A 400 V, 160 A changeover switch has two decks of four switching cells. This cover closes the front of one cell and, in the front deck, lets a fitter see whether its contacts are open.
- The cell's front is 98 mm high; cells stand at 35 mm pitch. The next deck starts 12 mm ahead of it.
- The covers in a row share one section: 8 mm high at the upper and lower edges, 12 mm over the middle 74 mm.
- The cell has a sprung hook at top and bottom centre, 6 wide, 1.2 thick and flush with its outside. A 0.5 mm barb faces inward and catches 6 mm ahead of the cell's face.
- The cell's viewing opening is 22 x 35 mm, centred. A clear pane, 27 x 43 x 1.5 mm, lies behind the cover's front.
- Legend strips 7.5 mm wide run across, 32 mm above and below centre. Lugs on their long edges, 14.5 mm to each side of a cell's centre, need slots 3 x 1 mm.
- Arcs burn inside the cell; the room reaches 40 °C.
- 8,000 a year.

The cover faces arcs and live copper, so it must insulate and not feed a flame: PA6-GF30 V0. At 8,000 a year a mould pays, and it forms every detail in one shot.

The cover is a cap with 2.5 mm walls, 34.8 mm wide, which leaves 0.2 mm between neighbours at 35 mm pitch. Its section follows the row's: 8 mm at the edges, 12 mm in the middle.

The hooks lie in channels 7 mm wide and 1.4 mm deep in the upper and lower walls, so they stay flush. Six millimetres up, each channel steps about 0.65 mm deeper, and the 0.5 mm barb catches on that ledge. The deeper part is open to the front, so the mould needs no side core.

The 22 x 35 mm window matches the cell's opening. It leaves the pane a land of 2.5 mm at the sides and 4 mm above and below. Two grooves, 8 mm wide and 0.6 mm deep, take the legend strips.

The model, in build123d:

```python
"""Pole cover."""

from build123d import *

DRAFT = 0.5
WALL = 2.5
INSIDE_R = 0.7
SWITCH_H = 98
POLE = 35
CAP_H = 12
CAP_FLAT = 74
CAP_EDGE = 8
GROOVE_B, GROOVE_WIDE, GROOVE_DEEP = 32, 8, 0.6  # for legend strips
POLE_WINDOW = (22, 35)
HOOK_WIDE = 6
HOOK_T = 1.2
HOOK_CATCH = 6
HOOK_BARB = 0.5
LUG_SLOT = (3, 1)
DOWN = (Align.CENTER, Align.CENTER, Align.MAX)


def level(z):
    return Plane.XY.offset(z)


def corners(wide, high):
    return [(su * wide / 2, sv * high / 2) for su in (1, -1) for sv in (1, -1)]


def inside_corners(part):
    """A moulding's sharp inside edges."""
    normals = {}
    for face in part.faces():
        for edge in face.edges():
            normals.setdefault(edge, []).append(face.normal_at(edge @ 0.5))
    return ShapeList(edge for edge, n in normals.items() if n[0].dot(n[-1]) < 0.97 and n[0].cross(n[-1]).dot(edge % 0.5) < 0)


def span(x0, x1, y0, y1, r=0):
    """A rectangle by its edges."""
    with BuildSketch() as s:
        with Locations(((x0 + x1) / 2, (y0 + y1) / 2)):
            Rectangle(abs(x1 - x0), abs(y1 - y0))
        if r:
            fillet(s.vertices(), r)
    return s.sketch


def panel(size, beyond, r):
    """A rounded rectangle that reaches so far beyond a size all round."""
    with BuildSketch() as s:
        RectangleRounded(size[0] + 2 * beyond, size[1] + 2 * beyond, r)
    return s.sketch


def outline(points):
    """A polygon that faces +z, whichever way its corners run."""
    area = sum(p[0] * q[1] - q[0] * p[1] for p, q in zip(points, points[1:] + points[:1]))
    with BuildSketch() as s:
        Polygon(*(points if area > 0 else points[::-1]), align=None)
    return s.sketch


def both_sides(half):
    """A line of corners, then its mirror image across x = 0 on the way back."""
    return half + [(-x, y) for x, y in half[::-1]]


def cap_edge(inset=0, ledge=0):
    """Half of the switch's front, from the edge to the flat band, as (height above centre, distance ahead of the cell's face)."""
    band = CAP_FLAT / 2 - inset / 2
    return [(SWITCH_H / 2 - inset, CAP_EDGE - inset), *[(band + 0.5, CAP_H - ledge - inset)] * (ledge > 0), (band, CAP_H - inset)]


def cap(long, inset=0, ledge=0):
    """The outside of a front cover, or with inset the room in it."""
    with BuildPart() as p:
        with BuildSketch():
            Rectangle(long - 0.2 - 2 * inset, SWITCH_H - 2 * inset)
        extrude(amount=CAP_H, taper=1)
        extrude(Plane.YZ * outline(both_sides([(SWITCH_H / 2 - inset, 0), *cap_edge(inset, ledge)])), long, both=True, mode=Mode.INTERSECT)
    return p.part


def legend_grooves():
    """Their section, as (height above centre, distance ahead of the cell's face)."""
    with BuildSketch() as s:
        with Locations((GROOVE_B, CAP_H), (-GROOVE_B, CAP_H)):
            Rectangle(GROOVE_WIDE, 2 * GROOVE_DEEP)
    return s.sketch


top, half = SWITCH_H / 2, HOOK_WIDE / 2 + 0.5
with BuildPart() as p:
    add(cap(POLE))
    add(cap(POLE, WALL), mode=Mode.SUBTRACT)
    fillet(inside_corners(p.part), INSIDE_R)
    extrude(level(CAP_H) * panel(POLE_WINDOW, 0, INSIDE_R), -WALL, mode=Mode.SUBTRACT)
    extrude(Plane.YZ * legend_grooves(), POLE, both=True, mode=Mode.SUBTRACT)
    with Locations(*[(a, b, CAP_H) for s in (1, -1) for a, b in corners(POLE - 2 * LUG_SLOT[0], 2 * GROOVE_B + s * (GROOVE_WIDE - LUG_SLOT[1]))]):
        Box(*LUG_SLOT, WALL - 1, align=DOWN, mode=Mode.SUBTRACT)  # for the strips' lugs
    for s in (1, -1):  # ledges for the cell's hooks
        for deep, down in ((HOOK_T + 0.2, CAP_H), (HOOK_T + HOOK_BARB + 0.35, CAP_H - HOOK_CATCH)):
            extrude(level(CAP_H) * span(-half, half, s * (top - deep), s * (top + 1)), -down, taper=DRAFT, mode=Mode.SUBTRACT)

result = p.part
```
